The sheet-metal cover of a small lab robot's moving head is open at the top and along one side, and this part closes both openings above the head's backplate. Measure heights from the cover's lower edge and depths from the backplate's outer face, which lies in the plane of the open side. The backplate ends at 240 mm. The cover is 1.52 mm aluminium 5052, 86.96 mm wide inside, and its closed wall's inner face is at a depth of 67.5 mm, with 14.1 mm bevels in the two corners there. Its top edges slope from 373 mm at the closed wall to 361.5 mm at the open side. The part is permanently joined to the cover, and the outside must look like one piece. It carries no load beyond wiping with ethanol. 200 a year.

One sheet can close both openings, so there is a single bend where two flat pieces would need another seam. At 200 a year a laser blank and one brake stroke need no tooling of their own.

The sheet is 1.52 mm 5052-H32, the same as the cover, so the two TIG weld evenly. The seams are ground flush and both are powder coated together, which hides the joint.

The roof follows the cover's slope of about 10 degrees. At the open side it turns down through 80 degrees, with an inside radius of one thickness, into an apron that ends 0.2 mm above the backplate. The lid sits between the cover's walls with 0.05 mm on each side for the weld. Its corners are cut back 14.5 mm, slightly more than the cover's bevels, so that they clear the bend radii there.

The model, in OpenSCAD:

```openscad
// Head lid. z = 0 is the cover's lower edge. The backplate's outer face lies at x = HEAD_RIGHT, and depths run from it toward -x.

$fn = 96;

SHEET = 1.52;
SEAM = 0.2;  // between sheet edges
WELD_GAP = 0.05;
COVER_W = 90;
INNER_W = COVER_W - 2 * SHEET;
HEAD_LEFT = -27.5;
HEAD_RIGHT = 41.5;
HEAD_H = 373;
HEAD_BEVEL = 15;
HEAD_SLOPE = 0.17;
HEAD_RIDGE = [HEAD_LEFT + SHEET, HEAD_H];
HEAD_EAVE = [HEAD_RIGHT, HEAD_H - HEAD_SLOPE * (HEAD_RIGHT - HEAD_RIDGE[0])];
SPINE_H = 240;
eps = 0.01;

function arc(centre, r, from, to, steps = $fn / 4) =
    [for (i = [0:steps]) let (a = from + (to - from) * i / steps)
        centre + r * [cos(a), sin(a)]];

// The section of a sheet that rises from foot and bends left at corner toward end; the three points mark its outside.
module bent(foot, corner, end, t = SHEET) {
    radius = 2 * t;
    turn = atan2(end[1] - corner[1], end[0] - corner[0]) - 90;
    centre = corner - radius * [1, tan(turn / 2)];
    polygon(concat(
        [foot],
        arc(centre, radius, 0, turn),
        [end, end - t * [cos(turn), sin(turn)]],
        arc(centre, radius - t, turn, 0),
        [foot - [t, 0]]
    ));
}

// A cover in plan: square at the open side, bevelled at the closed one.
module bevelled(open_x, closed_x, width, bevel) {
    way = closed_x > open_x ? 1 : -1;
    half = [
        [open_x, width / 2],
        [closed_x - way * bevel, width / 2],
        [closed_x, width / 2 - bevel]
    ];
    polygon(concat(
        [for (p = half) [p[0], -way * p[1]]],
        [for (i = [2:-1:0]) [half[i][0], way * half[i][1]]]
    ));
}

intersection() {
    rotate([90, 0, 0])
        linear_extrude(COVER_W, center = true)
            bent([HEAD_RIGHT, SPINE_H + SEAM], HEAD_EAVE,
                 [HEAD_RIDGE[0] + 0.3, HEAD_H - 0.3 * HEAD_SLOPE]);
    linear_extrude(HEAD_H)
        bevelled(HEAD_RIGHT + eps, HEAD_RIDGE[0], INNER_W - 2 * WELD_GAP, HEAD_BEVEL - 0.5);
}
```
